A lifting mast stands on this part, which joins it removably to a trolley deck 280 mm wide and passes on a forward tilting moment of 9.5 kN m. From the front bolt row and the centreline, the deck has M20 threads at 24 and 96 mm on both sides, in rows at 0 and 290 mm, and two 12 mm dowels at 62 mm in the front row; the mast's column covers 220 x 220 mm from 33 mm back, guide channels 55 mm wide flank it from 33 to 163 mm, and two ribs 12 mm thick run back from it at 62 mm each side to 318 mm. Buffers 40 mm in diameter land 152 mm each side at 98 mm, a gearbox starts at 358 mm, and 40 sets are built yearly.

Tilting forward, the mast pulls on the rear bolts. They stand 322 mm behind the plate's front edge, so they share 9.5 kN m / 0.322 m = 29.5 kN, or 7.4 kN each. The column's rear face is 37 mm ahead of them. Without the ribs' help, a plate 280 mm wide and 25 mm thick bends there with 29,500 x 37 / 29,170 = 37 MPa; 12 mm would see over 160.

The main outline is 280 x 360 mm, as wide as the deck. Ears widen it to 350 mm over a length of 150 mm. They leave 10 mm round the guides for welding and put metal under the whole of both buffers.

S355 plate welds well and is laser-cut to this outline in one piece. The eight 22 mm bolt holes leave room to align the mast. The dowel holes are reamed together with the deck once it stands true, so the mast returns to its place after removal.

The part in CadQuery (millimetres):

```python
"""Foot plate.

It lies on z = 0 with its front edge at y = 0, 32 mm ahead of the front bolt row. FOOT_BOLT_Y, MAST_FRONT and MAST_GUIDE_Y count from a line 10 mm behind that edge.
"""

import cadquery as cq

SIDES = (1, -1)  # right, left
LEAD_IN = 0.5
EDGE_BREAK = 0.4
GUIDE_W, GUIDE_H, GUIDE_T = 130, 55, 20
ROLLER_REACH = 44.9  # of the trolley's rollers, from the deck's side toward the track; it helps to set the deck's width
TROLLEY_PLAY = 0.1
TRACK_X = 150
DOWEL_TIGHT = 0.02
TROLLEY_X = TRACK_X + GUIDE_H - GUIDE_T - ROLLER_REACH - TROLLEY_PLAY
FOOT_L, FOOT_T, FOOT_FRONT, FOOT_EAR_W, FOOT_EAR_L = 360, 25, -10, 350, 150  # the ears carry the guides
FOOT_BOLT_X, FOOT_BOLT_Y, FOOT_DOWEL_D = (-96, -24, 24, 96), (22, 312), 12
MAST_FRONT = 55
MAST_GUIDE_Y = MAST_FRONT + GUIDE_W / 2
GUSSET_X = 62
CLEARANCE = {4: 4.5, 5: 5.5, 6: 6.6, 8: 9, 10: 11, 12: 13.5, 16: 17.5, 20: 22}  # ISO 273 medium

FOOT_BOLTS = [(x, y - FOOT_FRONT) for y in FOOT_BOLT_Y for x in FOOT_BOLT_X]
FOOT_DOWEL_AT = [(s * GUSSET_X, FOOT_BOLT_Y[0] - FOOT_FRONT) for s in SIDES]
DOWEL_HOLE_D = FOOT_DOWEL_D - DOWEL_TIGHT  # reamed a little under size

ears = (
    cq.Workplane("XY")
    .center(0, MAST_GUIDE_Y - FOOT_FRONT)
    .rect(FOOT_EAR_W, FOOT_EAR_L)
    .extrude(FOOT_T)
)

foot = (
    cq.Workplane("XY")
    .center(0, FOOT_L / 2)
    .rect(2 * TROLLEY_X, FOOT_L)
    .extrude(FOOT_T)
    .union(ears)
    .faces("<Z or >Z")
    .edges()
    .chamfer(EDGE_BREAK)
)

foot = (
    foot.faces(">Z")
    .workplane(origin=(0, 0, 0))
    .pushPoints(FOOT_BOLTS)
    .hole(CLEARANCE[20])
    .faces(">Z")
    .workplane(origin=(0, 0, 0))
    .pushPoints(FOOT_DOWEL_AT)
    .cskHole(DOWEL_HOLE_D, DOWEL_HOLE_D + 2 * LEAD_IN, 90)
)

result = foot
```
